A robot's forearm doesn't turn itself; it carries the wrist and houses three concentric drive shafts. Datum: its root face on the elbow and the shafts' axis.

- Root: 160 mm pilot bore in the elbow; M12 threads every 30° on a 220 mm circle from 15° (0° level to the left, 90° up), but none at 135° and 165°.
- Front, 705 mm ahead: wrist gear unit with a 221 mm flange, 186 mm body reaching 12 mm in, gears 156 mm across reaching 25 mm in, and 16 M8 on a 204 mm circle.
- Steel outer shaft, at most 48 mm thick, in two ball bearings of 68 mm outside and 12 wide, starting at 27 and 638 mm.
- Shaft seals: 85 × 10 mm from −6 mm, and 80 × 8 mm from 652 mm. Grease on both outer sides.
- Air fittings on top, 86 mm above the axis, at 150, 320 and 550 mm; one M8 each.
- Bending at the root up to 11 kN m, twist 3 kN m.
- The tube may run 50 °C warmer than at assembly.
- 1,500 a year.

Every kilogram here loads the elbow, so I cast the forearm in A356 aluminium around a sand core, and machine both ends.

The tube is 140 mm outside with a 12 mm wall. Even the full 11 kN m gives 11,000,000/142,000 = 77 MPa, which needs a heat-treated casting. Both ends flare out to their bolt circles, the root to a flange 22 mm thick. A 6 mm spigot centres it in the elbow.

Bearings and seals sit in bored steps at each end. Aluminium grows more than the steel shaft: 611 mm × 11 × 10⁻⁶ × 50 = 0.34 mm. The front bearing's seat is therefore 0.5 mm deeper than the bearing needs.

The M8 threads at the nose are 24 mm deep, three diameters, because the metal is soft. Hardened washers belong under the root screws for the same reason. Three cast bosses carry the air fittings, and two ports at the nose serve the gear unit's grease.

The part in CadQuery (millimetres):

```python
"""Forearm. x runs ahead along the shafts' axis, with the root face at x = 270; y is to the left and z up."""

import math
import cadquery as cq

STOCK = 4
SNUG = 0.02
LEAD = 0.5
PITCH = {8: 1.25}
CLEAR = {12: 13.5}
BEARINGS = {"6909": (45, 68, 12)}  # ISO 15
SEALS = {58: (80, 8), 65: (85, 10)}  # rotary lip seals by their shafts: outside, width
J4_RV = {"flange": 221, "pcd": 204, "bolts": 16, "screw": 8, "body": 186, "spigot": 12}
ROOT_X = 270
NOSE_X = 975
ROOT_R = 125
TUBE_R = 70
TUBE_WALL = 12
BOSS_X, BOSS_TOP = (420, 590, 820), 86
SPUR = 2  # module of the wrist's spur gears
J4_STAGE = (37, 74, 142)  # teeth, the motor's bearing from +y
REAR_BEARING_X = 297
FRONT_BEARING_X = 908
J4_HUB = 65
SUN_HUB = 58


def polar(r, angle):
    return r * math.cos(math.radians(angle)), r * math.sin(math.radians(angle))


def ring(pcd, count):
    return [polar(pcd / 2, 180 / count + 360 * k / count) for k in range(count)]


def spun(profile, plane="XZ"):
    """The solid of a half section of corners (r, z) or (r, z, radius), about the plane's local y."""
    section = cq.Workplane(plane).moveTo(*profile[0])
    for before, here, after in zip(profile, profile[1:], profile[2:] + profile[:1]):
        p = cq.Vector(*here[:2])
        if len(here) < 3:
            section = section.lineTo(p.x, p.y)
            continue
        u = (cq.Vector(*before[:2]) - p).normalized()
        v = (cq.Vector(*after[:2]) - p).normalized()
        half = math.acos(u.dot(v)) / 2
        leg, rise = here[2] / math.tan(half), here[2] / math.sin(half) - here[2]
        start, middle, end = p + u * leg, p + (u + v).normalized() * rise, p + v * leg
        section = section.lineTo(start.x, start.y).threePointArc((middle.x, middle.y), (end.x, end.y))
    return section.close().revolve(360, (0, 0, 0), (0, 1, 0))


def placed(solid, plane, origin, spots):
    """Copies of a solid at spots on a plane."""
    shape = solid.val()
    return cq.Workplane(plane, origin=origin).pushPoints(spots).eachpoint(lambda loc: shape.moved(loc), True)


def housing(number):
    """Size for size (K6), so that only the inner ring takes up clearance."""
    return BEARINGS[number][1]


def past(number, start):
    """Where a bearing ends."""
    return start + BEARINGS[number][2]


def tap_drill(size):
    return round(size - PITCH[size] + 0.01, 1)


def tapped(size, thread, depth=None, sink=None, over=STOCK + 4):
    """The cutter of a tapped hole down from z = 0, with its drill point; sink: diameter and depth."""
    r, core = size / 2, tap_drill(size) / 2
    depth = depth or thread + 3 * PITCH[size]
    shape = [(0, -depth - core * math.tan(math.radians(20))), (core, -depth), (core, -thread), (r, -thread)]
    if sink:
        shape += [(r, -sink[1]), (sink[0] / 2, -sink[1]), (sink[0] / 2, over)]
    else:
        shape += [(r, over)]
    return spun(shape + [(0, over)])


def motor_spot(stage):
    pinion, wheel, angle = stage
    return polar(SPUR * (pinion + wheel) / 2, angle)


ROOT_BOLTS, ROOT_PILOT = ring(220, 12), 160
ROOT_BOLTS = [p for p in ROOT_BOLTS if math.dist(p, motor_spot(J4_STAGE)) > 55]  # none over the J4 pinion
ROOT_T, NOSE_T = 22, 34
FRONT_SEAL_X = past("6909", FRONT_BEARING_X) + 2


def forearm_blank():
    nose = J4_RV["flange"] / 2
    pilot, pilot_x = (ROOT_PILOT - SNUG) / 2, ROOT_X - 6
    neck = 194 / 2
    neck_x = ROOT_X + ROOT_T + 2 + (100 - neck) * 36 / 28
    body = spun([
        (0, pilot_x), (pilot - LEAD, pilot_x), (pilot, pilot_x + LEAD), (pilot, ROOT_X),
        (ROOT_R, ROOT_X), (ROOT_R, ROOT_X + ROOT_T), (neck, ROOT_X + ROOT_T), (neck, neck_x),
        (TUBE_R + 2, ROOT_X + 60, 36), (TUBE_R + 2, ROOT_X + 76, 3), (TUBE_R + 7, ROOT_X + 81, 4),
        (TUBE_R + 7, ROOT_X + 97, 4), (TUBE_R, ROOT_X + 104, 4),
        (TUBE_R, NOSE_X - 119, 4), (TUBE_R + 7, NOSE_X - 112, 4), (TUBE_R + 7, NOSE_X - 96, 4),
        (TUBE_R + 2, NOSE_X - 91, 3), (TUBE_R + 2, NOSE_X - 74, 36), (98, NOSE_X - NOSE_T - 6, 20),
        (nose, NOSE_X - NOSE_T, 5), (nose, NOSE_X), (0, NOSE_X),
    ], "YX")
    boss = spun([(0, -24), (22, -24), (15, 0, 3), (0, 0)])
    return body.union(placed(boss, "XY", (0, 0, BOSS_TOP), [(x, 0) for x in BOSS_X]))


def forearm_room():
    """The tube's inside with the seats of the seals, the bearings and the reducer."""
    r = TUBE_R - TUBE_WALL
    seat = housing("6909") / 2
    rear_seal, rear_x = SEALS[J4_HUB][0] / 2, ROOT_X - 6
    rear_seat_x = rear_x + SEALS[J4_HUB][1]
    rear_end = past("6909", REAR_BEARING_X)
    front_seal = SEALS[SUN_HUB][0] / 2
    front_end = FRONT_BEARING_X - 0.5  # room for the warm tube to grow
    body, body_x = J4_RV["body"] / 2, NOSE_X - J4_RV["spigot"] - 1
    return spun([
        (0, rear_x - STOCK), (rear_seal + LEAD, rear_x - STOCK), (rear_seal + LEAD, rear_x),
        (rear_seal, rear_x + LEAD), (rear_seal, rear_seat_x),
        (seat + LEAD, rear_seat_x), (seat, rear_seat_x + LEAD), (seat, rear_end), (29, rear_end),
        (29, REAR_BEARING_X + 18, 4), (r, REAR_BEARING_X + 22, 18),
        (r, FRONT_BEARING_X - 16, 18), (29, FRONT_BEARING_X - 10, 4),
        (29, front_end), (seat, front_end), (seat, FRONT_SEAL_X - LEAD), (seat + LEAD, FRONT_SEAL_X),
        (front_seal, FRONT_SEAL_X), (front_seal, NOSE_X - 29 - LEAD), (front_seal + LEAD, NOSE_X - 29),
        (80, NOSE_X - 29), (80, body_x), (body, body_x), (body, NOSE_X - LEAD), (body + LEAD, NOSE_X),
        (body + LEAD, NOSE_X + STOCK), (0, NOSE_X + STOCK),
    ], "YX")


case_holes = placed(tapped(J4_RV["screw"], 24), "YZ", (NOSE_X, 0, 0), ring(J4_RV["pcd"], J4_RV["bolts"]))
root_holes = (
    cq.Workplane("YZ", origin=(ROOT_X - 1, 0, 0))
    .pushPoints(ROOT_BOLTS)
    .circle(CLEAR[12] / 2)
    .extrude(ROOT_T + 2)
)
boss_holes = placed(tapped(8, 14), "XY", (0, 0, BOSS_TOP), [(x, 0) for x in BOSS_X])
j4_port = tapped(8, 20, 33, (15, 5), 1).translate((NOSE_X - 20, 0, J4_RV["flange"] / 2))

result = (
    forearm_blank()
    .cut(forearm_room())
    .cut(case_holes)
    .cut(root_holes)
    .cut(boss_holes)
    .cut(j4_port)
    .cut(j4_port.rotate((0, 0, 0), (1, 0, 0), 180))
)
```
